Four of these stand at the corners of a welded cabinet frame that holds conveyors, a camera hood and electrics.

- Lower end 130 mm above the floor, upper end at 1,168 mm, under a flat deck.
- Horizontal frame tubes, 40 by 40 mm, butt against two adjacent sides at several heights.
- Sheet panels are welded flush on the other two sides.
- A 40 by 40 mm foot plate closes the lower end. The 16 mm stud of a levelling foot passes through it and can rise 38 mm inside.
- The cabinet weighs about 200 kg. On an uneven floor two opposite corners may carry it all, about 1,000 N each.
- Indoors, painted with the frame.
- 480 a year.

The post is plain square tube, 40 by 40 by 2 mm in S235, sawn square to 1,038 mm. The butting tubes are 40 mm, so the same section gives flush faces on all sides and no packing under the panels.

Strength doesn't decide the wall. About 290 mm² of steel under 1,000 N sees 3.4 MPa, far below its yield of 235 MPa. Two millimetres is a comfortable thickness for welding to tube and to thin sheet.

The inside is 36 mm square, which leaves 10 mm all round the levelling stud. The post has no holes of its own. It needs only a saw stop, and any post fits any corner, either way up. Powder coating follows once the frame is welded.

CAD program (FreeCAD, mm):

```python
"""Cabinet post."""

import FreeCAD as App
import Part
from FreeCAD import Vector


def prism(wide, high, length, r):
    bar = Part.makeBox(length, wide, high, Vector(-length / 2, -wide / 2, -high / 2))
    return bar.makeFillet(r, [e for e in bar.Edges if abs(e.Curve.Direction.x) > 0.5])


TUBE = 40
SQUARE = (TUBE, TUBE, 2)


def make_tube(size, length):
    """Along x, about its middle."""
    wide, high, wall = size
    tube = prism(wide, high, length, r=2 * wall)
    return tube.cut(prism(wide - 2 * wall, high - 2 * wall, length, r=wall))


CABINET_LOW = 130
FRAME_TOP = 1168
POST_L = FRAME_TOP - CABINET_LOW

result = make_tube(SQUARE, POST_L)
Part.show(result)
```
